Under the deck of a robot's base, a motor drives the turning axis through one pair of gears. Your part encloses the gears in grease and carries the motor. Datum: turning axis and floor; x rearward, z up, mm.

- Deck: underside z 196, five M6 threads on Ø133, 60° to 300°. The reducer's Ø116 spigot ends at z 189.
- Gear on the axis: Ø91, z 177 to 187.
- Pinion at x 54.5: hub Ø32, z 134 to 166; teeth Ø22, z 177 to 188. The centres may close by 0.27 at most.
- Motor at x 54.5: face z 129, pilot Ø70 × 3, four M6 on Ø90 at 45°, 2.8 kg.
- A Ø28 cable tube turns on the axis, down to z 160; seal 28 × 40 × 7.
- Room: radius 98, or 100 within 35° of the rear.

The teeth push with 255 N. Grease is filled from the rear, low down, through an M10 × 1 plug. 300 a year.

The critical size is the distance between the two gears, since only 0.27 mm of error is allowed. One piece therefore holds both centres: it is piloted on the reducer's spigot and bored for the motor. The motor's bore is cut in a second set-up, from the cable bore, which was cut together with the reducer pilot.

A356, sand cast round one core and treated to T6, gives the stepped shape without a die. A round body of Ø116 covers the gear, with a room of Ø98 whose floor lies 2 mm below the teeth. A 78 mm square tower drops from it to the motor's face. Inside, a Ø36 bore clears the pinion's hub by 2 mm and a Ø26 bore its teeth by 2 mm.

O-ring recesses seal the reducer and the motor, and the lip seal sits in the floor round the tube. The grease port is at z 141, so grease enters below the gears and rises through them. The flange is 15.5 mm thick, and 14 at the spot faces for the five screws.

The part in build123d (millimetres):

```python
"""Gear case."""

import math
from dataclasses import dataclass
from functools import cache
from build123d import *

DRAFT = 1.2  # degrees, from the parting
STOCK = 2.5  # on machined faces of castings
LEAD_IN = 0.5
PITCH = {3: 0.5, 4: 0.7, 5: 0.8, 6: 1, 8: 1.25, 10: 1.5, 12: 1}
TAP_DRILL = {3: 2.5, 4: 3.3, 5: 4.2, 6: 5, 8: 6.8, 10: 8.5}
CLEARANCE = {3: 3.4, 4: 4.5, 5: 5.5, 6: 6.6, 8: 9, 10: 11}
COUNTERBORE = {3: 6.5, 4: 8, 5: 10, 6: 11, 8: 15}
DRILL_POINT = 140
PORT_D = 10
PORT_PITCH = 1
PORT_SINK_D = 15
CORD_SEAT = 1.5
CORD_ROOM = 2.8
KEY_ROOM = 0.2


def top(z, x=0, y=0):
    return Plane((x, y, z), (1, 0, 0), (0, 0, 1))


def under(z, x=0, y=0):
    return Plane((x, y, z), (1, 0, 0), (0, 0, -1))


def rear(x, y=0, z=0):
    return Plane((x, y, z), (0, 1, 0), (1, 0, 0))


def polar(radius, angle):
    return radius * math.cos(math.radians(angle)), radius * math.sin(math.radians(angle))


def ring(pcd, count, start=0):
    return [polar(pcd / 2, start + 360 * k / count) for k in range(count)]


@dataclass
class Holes:
    """A pattern of holes that open on a face. kind: drill, tap or ream. sink: the counterbore's diameter and depth."""
    name: str
    face: Plane
    points: list
    d: float
    depth: float
    kind: str = "drill"
    through: bool = False
    sink: tuple = (0, 0)
    fine: float = 0  # the pitch, if it isn't coarse
    point: float = DRILL_POINT

    @property
    def pitch(self):
        return self.fine or PITCH[self.d]

    @property
    def drill_d(self):
        return (self.d - self.fine if self.fine else TAP_DRILL[self.d]) if self.kind == "tap" else round(self.d - 0.2, 2) if self.kind == "ream" else self.d

    @property
    def drill_depth(self):
        return self.depth + (0 if self.through or self.kind == "drill" else 3 * self.pitch if self.kind == "tap" else 1)

    def tools(self):
        r, (sink_d, sink_depth) = self.d / 2, self.sink
        outline = [(0, 0), (sink_d / 2, 0), (sink_d / 2, -sink_depth), (r, -sink_depth)] if sink_d else [(0, 0), (r, 0)]
        outline.append((r, -self.depth))
        if not self.through and self.kind != "drill":
            outline += [(self.drill_d / 2, -self.depth), (self.drill_d / 2, -self.drill_depth)]
        outline.append((0, -self.drill_depth - (0 if self.through else self.drill_d / 2 / math.tan(math.radians(self.point / 2)))))
        return [self.face.location * Pos(x, y) * spun(outline) for x, y in self.points]


@dataclass
class Bore:
    """A round seat or spot face, height deep above its floor. hole: what an earlier cut has opened; boss: a spigot left standing; fit: H7, with a lead-in."""
    name: str
    face: Plane
    d: float
    height: float
    hole: float = 0
    boss: float = 0
    fit: bool = False
    points: tuple = ((0, 0),)

    def tools(self):
        outline = [(self.boss / 2, 0), (self.d / 2, 0), (self.d / 2, self.height), (self.boss / 2, self.height)]
        if self.fit and not self.boss:
            outline[2:3] = [(self.d / 2, self.height - LEAD_IN), (self.d / 2 + LEAD_IN, self.height)]
        return [self.face.location * Pos(x, y) * spun(outline) for x, y in self.points]


@dataclass
class Facing:
    """A flat that the face mill crosses along the face's x."""
    name: str
    face: Plane
    length: float
    width: float
    height: float = 2 * STOCK

    def tools(self):
        return [self.face.location * Solid.make_box(self.length, self.width, self.height, top(0, -self.length / 2, -self.width / 2))]


def tapped(name, face, points, size, depth, through=False):
    return Holes(name, face, points, size, depth, "tap", through)


def clearance(name, face, points, size, depth, sunk=0):
    return Holes(name, face, points, CLEARANCE[size], depth, "drill", True, (COUNTERBORE[size], sunk) if sunk else (0, 0))


def grease_ports(face, points, depth, sunk=0):
    return Holes("grease ports", face, points, PORT_D, depth, "tap", True, (PORT_SINK_D, sunk) if sunk else (0, 0), fine=PORT_PITCH)


def cord_seat(face, d):
    """The recess for an O-ring, at the mouth of a pilot bore."""
    return Bore("O-ring recess", face.offset(-CORD_SEAT), d + 2 * CORD_ROOM, CORD_SEAT, hole=d)


def machine(cuts):
    """Takes the listed features out of the part being built."""
    for feature in cuts:
        add(feature.tools(), mode=Mode.SUBTRACT)


def broken(profile):
    """A profile with its corners (r, z, chamfer) cut."""
    out = []
    for before, here, after in zip([profile[-1], *profile], profile, [*profile[1:], profile[0]]):
        corner = Vector(here[:2])
        cuts = [corner + (Vector(p[:2]) - corner).normalized() * here[2] for p in (before, after)] if len(here) > 2 else [corner]
        out += [(p.X, p.Y) for p in cuts]
    return out


def spun(profile):
    """A profile (r, z), revolved about z."""
    return Solid.revolve(Face(Wire.make_polygon([(r, 0, z) for r, z in broken(profile)])), 360, Axis.Z)


def rounded(*corners):
    """A flat outline through corners (x, y) or (x, y, radius)."""
    with BuildSketch(mode=Mode.PRIVATE) as outline:
        Polygon(*[c[:2] for c in corners], align=None)
        for x, y, radius in [c for c in corners if len(c) > 2]:
            fillet(outline.vertices().sort_by_distance((x, y, 0))[0], radius)
    face = outline.face()
    return face if face.normal_at().Z > 0 else -face


def oblong(x0, x1, y0, y1, radius=0):
    return rounded(*[(*c, radius) if radius else c for c in ((x0, y0), (x1, y0), (x1, y1), (x0, y1))])


def rise(run):
    return run * math.tan(math.radians(DRAFT))


@dataclass(frozen=True)
class Motor:
    """An AC servo with brake and absolute encoder. The flange is at z = 0, the shaft points up, the plugs face +x."""
    watts: int
    frame: float
    length: float
    flange: float
    pilot: float
    pcd: float
    screw: int
    screws: int
    shaft: float
    shaft_l: float
    key: float
    end_screw: int
    grams: int
    end_plugs: bool = False  # both sockets stand on its end face

    @property
    def label(self):
        return f"{self.watts} W" + " end-wired" * self.end_plugs

    @property
    def keyway(self):
        """From the axis to the floor of a hub's keyway."""
        return round(self.shaft / 2 + 0.4 * self.key + KEY_ROOM, 1)

    @property
    def key_span(self):
        """Where its parallel key begins and ends, from the flange."""
        return 7, self.shaft_l - self.key

    @property
    def holes(self):
        return ring(self.pcd, self.screws, 45)

    @property
    def plugs(self):
        """Power and encoder sockets, along z."""
        return -0.5 * self.length, 10 - self.length

    @property
    def plug_h(self):
        return self.frame / 10 + 1


@dataclass(frozen=True)
class Reducer:
    """A reducer with its own output bearing. It seats on z = 0 and its output looks up. Pairs are (diameter, z)."""
    flange: tuple  # diameter, from z, to z
    back: tuple
    nose: tuple
    out: tuple
    pilot: float
    core: tuple  # carrier or flexspline: diameter, and the z where the output's disc begins
    bore: float
    holes: tuple  # case screws: circle, count, size, first angle
    out_holes: tuple
    out_depth: float
    keeper: tuple = ()  # circle and size

    @property
    def case_points(self):
        return ring(*self.holes[:2], self.holes[3])

    @property
    def out_points(self):
        return ring(*self.out_holes[:2], self.out_holes[3])

    @property
    def dowel(self):
        return polar(self.out_holes[0] / 2, 0)

    @property
    def keepers(self):
        """Two threads between the case screws, which hold the unit on its motor adapter until it is built in."""
        return ring(self.keeper[0], 2, self.holes[3] + 90 + 180 / self.holes[1])


PILOT_H = 3
MOTOR_750 = Motor(750, 80, 121, 8, 70, 90, 6, 4, 19, 35, 6, 5, 2800)
J1_UNIT = Reducer((147, 0, 16), (116, -23), (116, 32), (100, 37), 60, (99, 25), 31, (133, 12, 6, 15), (82, 6, 8, 30), 0)  # hollow cycloidal 10C
BASE_R = 107
BASE_WALL = 9
DECK_UNDER = 196
DECK_TOP = 212
MODULE = 1
PINION_TEETH = 20
GEAR_TEETH = 89
GEAR_CENTRES = MODULE * (PINION_TEETH + GEAR_TEETH) / 2
J1_MOTOR_Z = 129
PINION_HUB = (32, 32)
PINION_START = 5
CASE_FLANGE_T, CASE_R, CASE_FLOOR, CASE_ROOM, TOWER = 14, 58, 163, (98, 175), 78
J1_TUBE = (28, 24, 48)
J1_SEAL = (28, 40, 7)
CASE_SCREWS = [polar(J1_UNIT.holes[0] / 2, a) for a in range(60, 301, 60)]  # the gear case's own, between the reducer's
FILLER_X, FILLER_Z = 94, 141


@cache
def gear_case_skin():
    high, flange_z = DECK_UNDER + STOCK, DECK_UNDER - CASE_FLANGE_T - 1.5
    reach = high - J1_MOTOR_Z + STOCK
    half, rim = TOWER / 2 + rise(reach), BASE_R - BASE_WALL + 1
    with BuildPart() as skin:
        extrude(under(high, GEAR_CENTRES) * oblong(-half, half, -half, half, 6), amount=reach, taper=DRAFT)
        add(spun([(0, high), (rim, high), (rim - rise(reach), high - reach), (0, high - reach)]), mode=Mode.INTERSECT)
        with BuildSketch(Plane.XZ):
            add(rounded((0, high), (J1_UNIT.flange[0] / 2 + 0.3, high), (J1_UNIT.flange[0] / 2, flange_z, 1), (CASE_R + 0.4, flange_z, 2), (CASE_R, CASE_FLOOR, 5), (0, CASE_FLOOR)))
        revolve(axis=Axis.Z)
    return skin.part


def gear_case_room(prints=12):
    high, floor, r = DECK_UNDER + STOCK, CASE_ROOM[1] + 2, CASE_ROOM[0] / 2 - 2
    pinion = spun([(0, J1_MOTOR_Z - prints), (13, J1_MOTOR_Z - prints), (14, J1_MOTOR_Z - STOCK), (14, CASE_FLOOR), (10.5, CASE_FLOOR + 4), (10.5, J1_BACK_Z - 3), (0, J1_BACK_Z - 3)])
    return spun([(0, high + prints), (r - 1, high + prints), (r, high), (r - 1, floor, 3), (0, floor)]).fuse(Pos(GEAR_CENTRES, 0) * pinion)


J1_BACK_Z = DECK_TOP + J1_UNIT.back[1]
GEAR_CASE_CUTS = [
    Facing("joint face", top(DECK_UNDER, 12), 176, 152, STOCK),
    Bore("gear room", top(CASE_ROOM[1]), CASE_ROOM[0], DECK_UNDER - CASE_ROOM[1]),
    Bore("reducer pilot", top(J1_BACK_Z - 0.5), J1_UNIT.back[0], DECK_UNDER - CORD_SEAT - J1_BACK_Z + 0.5, hole=CASE_ROOM[0], fit=True),
    cord_seat(top(DECK_UNDER), J1_UNIT.back[0]),
    Bore("seal seat", top(CASE_ROOM[1] - J1_SEAL[2]), J1_SEAL[1], J1_SEAL[2], fit=True),
    Bore("way for the cables", top(J1_MOTOR_Z - 3), J1_TUBE[0] + 3, CASE_ROOM[1] - J1_SEAL[2] - J1_MOTOR_Z + 3, fit=True),  # true to the reducer pilot, and the datum of the motor pilot
    clearance("case screws", top(DECK_UNDER), CASE_SCREWS, 6, CASE_FLANGE_T + 3),
    Facing("motor face", under(J1_MOTOR_Z, GEAR_CENTRES), TOWER + 6, TOWER + 6, STOCK),
    Bore("room for the pinion's hub", under(J1_MOTOR_Z + PINION_START + PINION_HUB[1] + 2, GEAR_CENTRES), PINION_HUB[0] + 4, PINION_START + PINION_HUB[1] + 2),
    Bore("room for the pinion's teeth", under(J1_BACK_Z, GEAR_CENTRES), 26, J1_BACK_Z - J1_MOTOR_Z - PINION_START - PINION_HUB[1] - 2),
    Bore("motor pilot", under(J1_MOTOR_Z + PILOT_H + CORD_SEAT, GEAR_CENTRES), MOTOR_750.pilot, PILOT_H + CORD_SEAT, hole=PINION_HUB[0] + 4, fit=True),  # an O-ring lies on its floor
    tapped("motor screws", under(J1_MOTOR_Z, GEAR_CENTRES), MOTOR_750.holes, 6, 14),
    Bore("spot faces", under(DECK_UNDER - CASE_FLANGE_T), 11, 2, hole=CLEARANCE[6], points=CASE_SCREWS),
    grease_ports(rear(FILLER_X + 1), [(0, FILLER_Z)], FILLER_X - GEAR_CENTRES - 12),
]

with BuildPart() as case:
    add(gear_case_skin())
    add(gear_case_room(), mode=Mode.SUBTRACT)
    machine(GEAR_CASE_CUTS)

result = case.part
```
